Each of three sweeper shafts in a robot's tower turns in a bearing at either tower wall. This part holds one such bearing. The shaft, with its bearings and these parts already on it, slides into the tower from the front. Sizes are in mm from the shaft's axis.

- The bearing is 13 outside and 5 wide, with a flange 15 across and 1.1 thick on the side away from the wall.
- The wall is 3 thick. Its slot is 13.2 wide, open to the front, and ends round the shaft.
- The part lies on the wall's outer face. Two 3.4 holes in the wall, 14 behind the axis and 7 above and below it, let M3 screws through from inside.
- Another plate lies in the same layer, 20 behind and 13 below. In front, 13.5 is free.
- Chains pull the shaft with up to 240 N.
- Six are needed a year.

The wall's slot lets the shaft in but can't hold a bearing, so a small plate closes it. A laser-cut blank of 6061-T6, 31 × 24 × 3 mm, fits the free room with 1 mm left behind and below.

The bearing's seat is reamed to 12.99 mm for a light press, since a laser edge is too rough and too loose for that. At 240 N it sees 240 / (13 × 3) = 6 MPa. The flange rests on the outer face. The bearing's other end stands 0.9 mm out of the plate and reaches into the slot.

The two holes are tapped M3 in the plate itself. The screws come from inside the tower, so no one has to hold a nut in the narrow space beside the chains. The screws lie behind the bearing, where the wall is whole.

The model, in OpenSCAD:

```openscad
// Sweeper mount.

$fn = 96;

plate = 3;
corner = 3;
m3 = 3;
bearing_outside = 13;  // F686ZZ
press = 0.01;  // the seats are reamed so much under the bearings, to N7
seat = bearing_outside - press;
mount_x = [-19, 12];
mount_h = 24;
mount_bolts = [[-14, -7], [-14, 7]];  // the plates of the sweepers' inner bearings
eps = 0.01;

module holes(spots, d) {
    for (p = spots)
        translate([p[0], p[1], -eps])
            cylinder(d = d, h = plate + 2 * eps);
}

module oblong(xs, ys, radius) {
    offset(r = radius)
        offset(delta = -radius)
            translate([xs[0], ys[0]])
                square([xs[1] - xs[0], ys[1] - ys[0]]);
}

difference() {
    linear_extrude(height = plate)
        oblong(mount_x, [-mount_h / 2, mount_h / 2], corner);
    holes([[0, 0]], seat);
    holes(mount_bolts, m3);
}
```
